- Carries a lift's motor upright beside its screw, with the shaft pointing down, and houses the belt that joins them.
- Motor: NEMA 23 face, 30 mm above the deck; four holes on a 47.14 mm square in a 5 mm flange, pilot 38.1 mm. It weighs 1.5 kg and gives 1.9 N m.
- Pulley on the shaft: 32 mm across, top 23 mm above the deck, pitch radius 14.3 mm.
- Screw: parallel to the shaft, 82.5 mm away. The belt is endless and of fixed length, 31 mm across both runs, and has no tensioner of its own.
- Deck: 8 mm aluminium that can be tapped. A slot 40 mm wide runs under both pulleys; the belt is fitted through it from below.
- Room: the lift's back plate stands 48 mm from the motor's axis, on the screw's side.
- 120 a year.

This part is a bridge: motor on top, belt running through below. I mill it from a block of aluminium, 84 x 76 x 30 mm, so that the motor's face comes out parallel to the deck.

From below, a 40 mm wide tunnel matches the deck's slot and opens toward the screw. It leaves 4 mm round the pulley, and its 6 mm roof clears the pulley by 1. A 38.2 mm bore centres the motor by its pilot. The four M4 threads stand just outside the tunnel, so each gets 10 mm of depth and not just the roof's 6.

The belt can pull with 1.9 / 0.0143 = 133 N besides its tension. Four M5 screws outside the motor's flange, on 70 x 40 mm, clamp the case to the deck. Their 6.6 mm holes let the whole case shift 0.8 mm each way, which is how the belt is tightened.

CAD program (OpenSCAD, mm):

```openscad
// Motor case.

$fn = 96;

PLATE = 6;
ROOF_Z = 248;
ROOF_TOP = ROOF_Z + PLATE;
DECK_PLATE = 8;
BASE_Z = ROOF_TOP + DECK_PLATE;
MOTOR_Z = 292;
NEMA = 47.14;  // NEMA 23 face
NEMA_PILOT = 38.1;
CASE_W = 84;
CASE_L = 76;
CASE_ROOF = 6;
TUNNEL_W = 40;
PILOT_BORE = NEMA_PILOT + 0.1;
PITCH_M4 = 0.7;
CLEAR_M6 = 6.6;

height = MOTOR_Z - BASE_Z;
eps = 0.01;

module grid(a, b) {
    for (i = [-1, 1], j = [-1, 1])
        translate([i * a / 2, j * b / 2, 0])
            children();
}

module bore(d, depth) {
    translate([0, 0, -depth])
        cylinder(d = d, h = depth);
}

// Tapped to the depth, and drilled three pitches further.
module blind_thread(d, pitch, depth) {
    bore(d, depth);
    bore(d - pitch, depth + 3 * pitch);
}

module tunnel() {
    translate([0, 0, -eps])
        linear_extrude(height - CASE_ROOF + eps)
            hull()
                for (y = [0, CASE_L])
                    translate([0, y])
                        circle(d = TUNNEL_W);
}

module motor_case() {
    difference() {
        translate([-CASE_W / 2, -CASE_L / 2, 0])
            cube([CASE_W, CASE_L, height]);

        tunnel();

        translate([0, 0, -eps])
            cylinder(d = PILOT_BORE, h = height + 2 * eps);

        translate([0, 0, height + 5])
            grid(NEMA, NEMA)
                blind_thread(4, PITCH_M4, 5 + 10);

        // wide for M5, to tighten the belt
        translate([0, 0, height + eps])
            grid(CASE_W - 14, 40)
                bore(CLEAR_M6, height + 2 * eps);
    }
}

motor_case();
```
